I need the swinging lever for the end stop at the base of a heavy industrial arm, 300 a year. Datum is its pivot axis and the milled seat under it. A shoulder screw, Ø25, leaves 35.25 mm between the seat and its Ø36 head. The arm turns about an axis 400 mm from the pivot; a ring of 236 mm radius stands round that axis.

A dog on the arm, from 1 to 42 mm above the seat, pushes the lever 25° to either side. There the lever's flank must lie flat on a Ø35 crush stop, centred 90 mm from the pivot and 18.7 mm above the seat, with its face 22 mm from the lever's middle line. The cast block behind the stop leans that face by 1°, which the first 0.6 mm of crushing evens out. The stop resists with 168 kN. Meanwhile the dog's push on the opposite flank slides from about 102 to 150 mm from the pivot. The lever must swing freely for years in a dusty hall before that happens.

The worst moment comes late in the crash, with the dog at 150 mm. The pivot then takes 168 x 60/150 = 67 kN, and the bending at the stop is 67 kN x 90 mm = 6.0 kN m. A bar 44 wide and 35 thick has 11,300 mm³, so it sees about 540 MPa. S355 would bend, and so might soft annealed 42CrMo4. The choice is 42CrMo4 plate, quenched and tempered to a yield strength of at least 650 MPa.

The width follows from the two stops, 22 mm each side. The 35 mm thickness lets the rim of the Ø35 stop land on the flank, but for its top 1.2 mm, which is too little to matter. The tip lies 159 mm from the pivot, 5 mm short of the ring (its corners swing past with just under 4 mm), because every millimetre delays the moment when the dog slips past.

The outline is cut from plate by water jet, since heat would leave the flanks hard and apt to crack where they are stressed most. It has a round end at the pivot and 3 mm corners at the tip, and the Ø25 hole is reamed. Rolled plate can run over its nominal thickness, so the pivot end is faced to 34.5 mm. That leaves 0.75 mm under the screw's head, and the lever is never clamped.

CAD program (build123d, mm):

```python
"""Stop lever."""

from typing import NamedTuple
from build123d import *

LEAD_IN = 0.8  # chamfer at the mouth of each seat
STOP_LEVER = (159, 44, 35)
STOP_HUB = 34.5  # the lever's rolled plate is faced to this thickness at the pivot, so that the screw's head never clamps it
STOP_SCREW = (25, 60.25, 20, 27, 36, 16)  # shoulder and its length, thread and its length, head and its height
WAY = {"+X": (1, 0, 0), "-X": (-1, 0, 0), "+Y": (0, 1, 0), "-Y": (0, -1, 0), "+Z": (0, 0, 1), "-Z": (0, 0, -1)}
CUT = Mode.SUBTRACT


def facing(up, at=(0, 0, 0), turn=0):
    """A place whose z points along up; its x is the piece's x, or y where up lies along x."""
    return Plane(at, (0, 1, 0) if "X" in up else (1, 0, 0), WAY[up]).location * Rot(0, 0, turn)


def outline(points, radius=0, inset=0, blends={}):
    """blends: radii of single corners, by their place in the list."""
    with BuildSketch(mode=Mode.PRIVATE) as sketch:
        area = sum(p[0] * q[1] - q[0] * p[1] for p, q in zip(points, [*points[1:], points[0]]))
        Polygon(*(points if area > 0 else points[::-1]), align=None)
        if inset:
            offset(amount=-inset, kind=Kind.INTERSECTION)
        corners = sketch.vertices()
        rounds = {tuple(v): radius for v in corners} | {tuple(corners.sort_by_distance(points[k])[0]): r for k, r in blends.items()}
        for corner, r in rounds.items():
            if r:
                fillet(sketch.vertices().sort_by_distance(corner)[0], r)
    return sketch.sketch


def both_sides(half):
    """A closed outline from its half on +y."""
    return [*half, *((x, -y) for x, y in half[::-1])]


def oblong(w, h, radius=0, at=(0, 0), turn=0):
    with BuildSketch(mode=Mode.PRIVATE) as sketch:
        with Locations(Location(at, turn)):
            if 2 * radius >= min(w, h):
                Circle(w / 2) if w == h else SlotOverall(max(w, h), min(w, h), rotation=90 * (h > w))
            else:
                RectangleRounded(w, h, radius) if radius else Rectangle(w, h)
    return sketch.sketch


class Seat(NamedTuple):
    """A milled face, recess or bore that opens toward up. at: the middle of its floor; band: the width of metal inside its outline, if not all."""
    name: str
    up: str
    at: tuple
    size: object  # a diameter, or (width, height, corner radius)
    depth: float
    band: float = 0
    fit: str = ""  # "bore" or "spigot": that wall is finished and has a lead-in; "mouth": only the lead-in, of a bore that is cut from its other end
    turn: float = 0  # of an oblong about up

    @property
    def shape(self):
        return self.size if isinstance(self.size, tuple) else (self.size, self.size, self.size / 2)

    def room(self):
        w, h, r = self.shape
        face = oblong(w, h, r).face()
        if self.band:
            face = Face(face.outer_wire(), [oblong(w - 2 * self.band, h - 2 * self.band, max(r - self.band, 0)).face().outer_wire()])
        solid = Solid.extrude(face, (0, 0, self.depth))
        if self.fit and w == h:
            r, lean = (r - self.band, -LEAD_IN) if self.fit == "spigot" else (r, LEAD_IN)
            corner = Face(Wire.make_polygon([(r - lean, 0, self.depth - 2 * LEAD_IN), (r + lean, 0, self.depth), (r - lean, 0, self.depth)]))
            solid = solid.fuse(Solid.revolve(corner, 360, Axis.Z))
        elif self.fit:
            mouth = [Pos(0, 0, self.depth - LEAD_IN + lean) * oblong(w + 2 * lean, h + 2 * lean, r + lean).wire() for lean in (-LEAD_IN, LEAD_IN)]
            solid = solid.fuse(Solid.make_loft(mouth, ruled=True))
        return solid.moved(facing(self.up, self.at, self.turn))


class Holes(NamedTuple):
    """Like holes; each spot lies on the face with its z pointing out. depth: of the thread, the reamed length or the full diameter."""
    name: str
    spots: list
    d: float
    depth: float
    kind: str = "drill"  # or "tap", "ream"
    pitch: float = 0
    sink: float = 0

    @property
    def point(self):
        """Length of the drill's point; large drills are flat."""
        return 0.3 * self.drill[0] * (self.d <= 25)

    @property
    def drill(self):
        return {"drill": (self.d, self.depth), "tap": (round(self.d - self.pitch - 0.01, 1), self.depth + 2 * self.pitch), "ream": (self.d - 0.2, self.depth + 2)}[self.kind]

    def rooms(self):
        core, deep = self.drill
        mouth = [(self.sink + 2, 1), (self.d, (self.d - self.sink) / 2)] if self.sink else [(self.d, 0)]
        foot = {"drill": [(core, -deep)], "tap": [(self.d, -self.depth), (core, -self.depth), (core, -deep)], "ream": [(self.d, -deep), (core, -deep)]}[self.kind]
        side = [*mouth, *foot, (0, -deep - self.point), (0, mouth[0][1])]
        solid = Solid.revolve(Face(Wire.make_polygon([(d / 2, 0, z) for d, z in side])), 360, Axis.Z)
        return [solid.moved(s) for s in self.spots]


def machine(seats=(), holes=()):
    for seat in seats:
        add(seat.room(), mode=CUT)
    if holes:
        add([room for h in holes for room in h.rooms()], mode=CUT)


def flat(edge, thick, holes, cutouts=(), taps=()):
    """A plate cut to its outline, standing on z = 0; holes: (x, y, d)."""
    with BuildPart() as plate:
        with BuildSketch():
            add(edge)
            for cutout in cutouts:
                add(cutout, mode=CUT)
            for x, y, d in holes:
                with Locations((x, y)):
                    Circle(d / 2, mode=CUT)
        extrude(amount=thick)
        machine(holes=taps)
    return plate.part


STOP_LEVER_HOLES = [Holes("pivot", [Pos(0, 0, STOP_LEVER[2])], STOP_SCREW[0], STOP_LEVER[2], "ream")]
STOP_LEVER_SEATS = [Seat("face under the screw's head", "+Z", (0, 0, STOP_HUB), STOP_LEVER[1] + 8, STOP_LEVER[2] - STOP_HUB)]


def stop_lever_blank():
    long, wide, thick = STOP_LEVER
    return flat(oblong(wide, wide, wide / 2) + outline(both_sides([(0, wide / 2), (long, wide / 2)]), blends={1: 3, 2: 3}), thick, [], taps=STOP_LEVER_HOLES)


with BuildPart() as lever:
    add(stop_lever_blank())
    machine(STOP_LEVER_SEATS)

result = lever.part
```
